- Together with its twin, closes a window in the wall of a drone's electronics bay round the leads that pass it.
- Datum: the window's centre. The window is 114 mm wide and 18 mm high with 3 mm corners, in a plastic wall 3.3 mm thick.
- Six leads cross at mid-height: 9 mm ones at 8 mm to either side of the centre, 10 mm ones at 26.5 and 48.5 mm to either side.
- Plugs and lugs are already on the leads and are wider than they are. The seal goes in after them and must come out again for service.
- Dust, rain, spray mist and vibration; no pressure.
- 3,000 a year, two per drone.

The leads can't be threaded through a closed seal, so I split it at mid-height, through the middle of all six leads. The layout is symmetric, so one moulding serves as upper and lower half. It is pressed in EPDM, which stands weather and water-based spray, in a mould that parts at the joint face.

The body is 0.2 mm oversize against the window all round. Each half-round way is 0.4 mm smaller in diameter than its lead: 8.6 and 9.6 mm. Pushing the halves in therefore squeezes window, leads and joint together. Lips 2 mm thick stand about 2 mm past the window's edge on both faces of the wall and keep the half in place by snap, without screws. At least 7 mm of rubber stays between neighbouring ways.

CAD program (build123d, mm):

```python
"""Cable entry. Half of the seal in the bay's window. z = 0 where the halves meet, x = 0 in the middle of the wall."""

import math
from build123d import *

FRAME_WALL = 3
ENTRY_SIZE = (114, 18)
ENTRY_LIP = 2
ENTRY_SQUEEZE = 0.2
MAIN_Y, ARM_LEAD_Y = 8, (26.5, 48.5)  # the battery's leads, and the harnesses of the front and the rear arms
MAIN_LEAD_D = 9
HARNESS_D = 10


def turns(corners):
    """Each corner, anticlockwise, with the directions in which the outline comes and goes."""
    if sum(a[0] * b[1] - a[1] * b[0] for a, b in zip(corners, corners[1:] + corners[:1])) < 0:
        corners = corners[::-1]
    at = [Vector(x, y) for x, y, _ in corners]
    return [(p, (p - at[k - 1]).normalized(), (at[(k + 1) % len(at)] - p).normalized(), corners[k][2]) for k, p in enumerate(at)]


def outline(corners):
    """The face inside an outline."""
    arcs = []
    for p, come, go, r in turns(corners):
        run = r * math.tan(math.radians(come.get_angle(go)) / 2)
        arcs.append((p - come * run, p + (go - come).normalized() * (math.hypot(r, run) - r), p + go * run, r))
    edges = []
    for (a, mid, b, r), following in zip(arcs, arcs[1:] + arcs[:1]):
        edges += ([Edge.make_three_point_arc(a, mid, b)] if r else []) + [Edge.make_line(b, following[0])]
    return Face(Wire(edges))


def discs(points, d):
    return [Pos(x, y) * Face(Wire.make_circle(d / 2)) for x, y in points]


def pad(faces, z0, z1, draft=0, mode=Mode.ADD, plane=Plane.XY):
    """Extrudes from z0, where the faces are true to size, to z1; they narrow by the draft on the way."""
    faces, over = faces if isinstance(faces, list) else [faces], Rot(180 * (z1 < z0), 0, 0)
    prisms = [extrude(f if z1 > z0 else -f.mirror(Plane.XZ), amount=abs(z1 - z0), taper=draft, mode=Mode.PRIVATE) for f in faces]
    return add([plane.offset(z0).location * over * p.solid() for p in prisms], mode=mode)


def pocket(faces, z0, z1, draft=0, plane=Plane.XY):
    return pad(faces, z0, z1, draft, Mode.SUBTRACT, plane)


def entry_ways():
    """Each a little under its lead."""
    return [face for y, d in ((MAIN_Y, MAIN_LEAD_D), *((y, HARNESS_D) for y in ARM_LEAD_Y)) for face in discs([(y, 0), (-y, 0)], d - 2 * ENTRY_SQUEEZE)]


(w, h), wall = ENTRY_SIZE, FRAME_WALL / 2 + 0.15
with BuildPart() as half:
    for grown, x0, x1 in ((ENTRY_SQUEEZE, -wall, wall), (ENTRY_LIP, wall, wall + ENTRY_LIP), (ENTRY_LIP, -wall - ENTRY_LIP, -wall)):
        y, z = w / 2 + grown, h / 2 + grown
        pad(outline([(-y, 0, 0), (y, 0, 0), (y, z, 3 + grown), (-y, z, 3 + grown)]), x0, x1, plane=Plane.YZ)
    pocket(entry_ways(), -2 * FRAME_WALL, 2 * FRAME_WALL, plane=Plane.YZ)

result = half.part
```
